On the standing pipe of a kitchen faucet, this body feeds a swinging spout through its own valve while the rest of the water carries on upward; 3,000 a year, 8.6 bar, 82 °C. Taking the pipe's axis and the valve's height as zero, R3/8 taper pipe ends enter 10 mm from faces at -22 and +20 mm, and the valve cartridge screws in from a face 56 mm in front, with an M24x1 thread, an O-ring on a 22 mm land at its mouth, side outlets 11 to 20 mm deep and a flat seat 26 mm deep. The spout's 18 mm spigot stands upright 32.5 mm in front and reaches down to +15 mm, its M24x1 nut seats on a shoulder at +25 mm and needs 8 mm of thread above it, and a tug on the hose above can bend the lower pipe joint with 24 N·m.

Three passages cross here, so I cast it in brass in a gravity die, with the parting plane through all three axes and 2 degrees of draft on the sides, then machine the joints and chrome it. The ports are tapped G3/8 parallel, and the taper pipe ends wedge in them. They sit in a 23.5 mm barrel, which leaves 3.4 mm of wall and about 25 MPa under 24 N·m.

A 12.6 mm passage runs straight through, so the flow upward never depends on the valve. A 10 mm drilling from the seat meets it and feeds the cartridge.

The way up to the spout is also 10 mm, but drilled 3 mm nearer the handle than the spout's axis. On the axis it would break through the valve's seat; moved, it clears the seat by 0.5 mm and still meets the side outlets. The valve's nose is 30 mm across, which leaves 3 mm round the thread.

The part in CadQuery (millimetres):

```python
"""Add-on body."""

from math import copysign, radians, tan
import cadquery as cq

# Threads: d, pitch, core
PIPE = (16.66, 1.337, 15.25)
M24 = (24, 1, 23)
M22_D = 22
GLAND = 1.2
DRAFT = 2
TOWER_D = 30
PORT_D = 11
SEAT = -26
CHAMBER_TOP = -10
NECK_W = 2.5
PIPE_BORE = 12.6
PIPE_TAP = 12.2
PIPE_FLOOR = 14.3
ADDON_Z, ADDON_W, ADDON_FACE = (-22, 20), 25, -56
SOCKET_Y, SOCKET_D, SOCKET_Z, SWIVEL_THREAD = -32.5, 27, (14, 25), 8
SOCKET_TOP = SOCKET_Z[1] + SWIVEL_THREAD
SPOUT_D = 18

# Section planes: x is the radius, y runs along the axis
ADDON_PIPE = cq.Plane.named("XZ")
ADDON_SOCKET = cq.Plane.named("XZ", (0, SOCKET_Y, 0))
ADDON_PORT = cq.Plane.named("XZ", (0, SOCKET_Y - 3, 0))
ADDON_VALVE = cq.Plane(origin=(0, ADDON_FACE, 0), xDir=(0, 0, 1), normal=(1, 0, 0))


def revolved(plane, *points):
    section = [(d / 2, z) for d, z in dict.fromkeys(points)]
    return cq.Workplane(plane).polyline(section).close().revolve(360, (0, 0, 0), (0, 1, 0))


def rod(plane, d, z0, z1, c0=0, c1=0):
    """From z0 to z1, with chamfers c0 and c1."""
    way = copysign(1, z1 - z0)
    return revolved(
        plane,
        (0, z0),
        (d - 2 * c0, z0),
        (d, z0 + way * abs(c0)),
        (d, z1 - way * c1),
        (d - 2 * c1, z1),
        (0, z1),
    )


def bore(plane, d, mouth, floor, lead=0):
    return rod(plane, d, mouth, floor, -lead)


def drilled(plane, d, mouth, depth, point=140):
    """A blind hole with a drill's point."""
    tip = depth + copysign(d / 2 / tan(radians(point / 2)), depth - mouth)
    return revolved(plane, (0, mouth), (d, mouth), (d, depth), (0, tip))


def male(plane, thread, shoulder, end):
    """An outside thread, with its lead-in and a relief at the shoulder."""
    d, pitch, _ = thread
    relief = shoulder + copysign(round(3 * pitch + 0.4) / 2, end - shoulder)
    return rod(plane, d - 1.4 * pitch, shoulder, relief).union(
        rod(plane, d, relief, end, 0, 0.7 * pitch)
    )


def female(plane, thread, mouth, end, floor):
    """An inside thread from mouth to end; its core hole goes on to floor."""
    d, _, core = thread
    return bore(plane, core, mouth, floor).union(bore(plane, d, mouth, end, 0.3))


def valve_pocket(plane):
    """What a body has for a cartridge: O-ring seat, thread, chamber and seat."""
    return female(plane, M24, 0, CHAMBER_TOP - 1, SEAT).union(
        bore(plane, M22_D + 2 * GLAND, 0, -NECK_W, 0.4)
    )


def addon_skin():
    block = (
        cq.Workplane("YZ")
        .polyline([
            (ADDON_W / 2, -17),
            (ADDON_W / 2, ADDON_Z[1] - 0.5),
            (SOCKET_Y, ADDON_Z[1] - 0.5),
            (SOCKET_Y, -14),
            (-16, -14),
            (-9, -17),
        ])
        .close()
        .extrude(ADDON_W / 2, taper=DRAFT)
        .faces(">X").edges(">Y").fillet(10)
        .mirror("YZ", union=True)
        .union(rod(ADDON_PIPE, ADDON_W - 1.5, *ADDON_Z))
    )
    nose = (
        revolved(ADDON_VALVE, (0, 0), (TOWER_D, 0), (TOWER_D, -39), (ADDON_W - 3, -49), (0, -49))
        .union(rod(ADDON_SOCKET, SOCKET_D, 0, SOCKET_Z[1]))
        .edges().filter(lambda e: e.geomType() == "BSPLINE")
        .fillet(1.5)
    )
    return block.union(nose)


piece = addon_skin().cut(bore(ADDON_PIPE, PIPE_BORE, *ADDON_Z))
for face, way in zip(ADDON_Z, (1, -1)):
    piece = piece.cut(female(ADDON_PIPE, PIPE, face, face + way * PIPE_TAP, face + way * PIPE_FLOOR))

result = (
    piece
    .union(male(ADDON_SOCKET, M24, SOCKET_Z[1], SOCKET_TOP))
    .cut(bore(ADDON_SOCKET, SPOUT_D, SOCKET_TOP, SOCKET_Z[0], 0.6))
    .cut(drilled(ADDON_PORT, PORT_D - 1, SOCKET_Z[0], 7))
    .cut(valve_pocket(ADDON_VALVE))
    .cut(drilled(ADDON_VALVE, PORT_D - 1, SEAT, ADDON_FACE + 1))
)
```
